The powered door of a robot's parcel bay is turned from above by this shaft. All heights are in mm along the hinge axis, from the top of the lower bush.

- Lower bush: bore 10, from -5 to 0, with a flat top that can carry the shaft.
- Door: a hexagon socket, 8.03 across flats, from -65 to -25, open above.
- Gear: bore 14, on a slipping tolerance ring 12 x 14 x 8 that sits from 9 to 17.
- Upper bush: bore 10, from 18 to 23. It is fitted last, and must stop the shaft from lifting out.
- The shaft is let down from above with the door in place.
- Torque: 6 N m, where the ring slips; the gear's teeth then push sideways with about 490 N.
- 1,000 a year, indoors, greased once.

Everything below the collar must pass the 10 mm lower bush, so the shaft grows upward: hexagon, journal, collar. The 8 mm hexagon is 22 mm long, and 20 mm of it sits in the socket. Taken as a round 8 mm bar, it sees 16 x 6,000 / (3.14 x 512) = 60 MPa at 6 N m. Quenched and tempered 42CrMo4 has ample margin there, and its corners resist wear from reversing.

Both journals are 9.95 mm, for a free fit. A 17 mm collar stands on the lower bush and carries the shaft; its upper face, 9 mm up, seats the ring. The 12 mm spigot for the ring is 8 mm long. Above it the shaft steps down again, so ring and gear slide on from the top, and the step lies 1 mm under the upper bush, which keeps the shaft from lifting.

It is turned from both ends, the hexagon is milled, and the surface is blackened against rust. A chamfer at the foot finds the socket.

The model, in FreeCAD:

```python
"""Door shaft. Its collar stands on the lower bush, and the upper bush keeps it down. Here z = 0 is the shaft's foot, 45 mm below the top of the lower bush."""

import math

import FreeCAD as App
import Part
from FreeCAD import Vector

CHASSIS_Z = 88
CHASSIS_T = 6
PLATE_T = 3
CHASSIS_TOP = CHASSIS_Z + CHASSIS_T
PILLAR_L = 248
RISER_L = 90
POST_L = 449
DECK_Z = CHASSIS_TOP + PILLAR_L
DECK_TOP = DECK_Z + PLATE_T
FLOOR_Z = DECK_TOP + RISER_L
FLOOR_TOP = FLOOR_Z + PLATE_T
HEAD_Z = FLOOR_TOP + POST_L
HEAD_TOP = HEAD_Z + PLATE_T
SHAFT_D = 8
DOOR_JOURNAL = 10
SHAFT_Z = (847, 869, HEAD_TOP + 24.5)
GEAR_HUB, GEAR_FACE, GEAR_Z = (17, 9), 8, HEAD_TOP + 2
CLUTCH = (12, 14)           # tolerance ring between the door gear and its shaft: spigot, bore


def turned(*corners):
    """A solid of revolution about z, from (radius, z) corners."""
    points = [Vector(r, 0, z) for r, z in corners]
    face = Part.Face(Part.makePolygon(points + points[:1]))
    return face.revolve(Vector(0, 0, 0), Vector(0, 0, 1), 360)


SHAFT_L, SHAFT_HEX = SHAFT_Z[2] - SHAFT_Z[0], SHAFT_Z[1] - SHAFT_Z[0]


def shaft_profile():
    """From its foot: lower journal, collar, the clutch's spigot, upper journal."""
    journal, collar, spigot = DOOR_JOURNAL / 2 - 0.025, GEAR_HUB[0] / 2, CLUTCH[0] / 2
    low, middle, high = (GEAR_Z - SHAFT_Z[0] + more for more in (0, GEAR_HUB[1], GEAR_HUB[1] + GEAR_FACE))
    return [(journal - 1.5, 0), (journal, 1.5), (journal, low), (collar, low), (collar, middle), (spigot, middle), (spigot, high - 0.5), (spigot - 0.5, high),
            (journal, high), (journal, SHAFT_L - 0.5), (journal - 0.5, SHAFT_L)]


def shaft_hexagon():
    radius = SHAFT_D / 2 / math.cos(math.pi / 6)
    points = [Vector(radius * math.cos(i * math.pi / 3), radius * math.sin(i * math.pi / 3), 0) for i in range(6)]
    return Part.Face(Part.makePolygon(points + points[:1]))


shaft = turned((0, 0), *shaft_profile(), (0, SHAFT_L))
around = Part.makeCylinder(DOOR_JOURNAL, SHAFT_HEX).cut(shaft_hexagon().extrude(Vector(0, 0, SHAFT_HEX)))

result = shaft.cut(around)
Part.show(result)
```
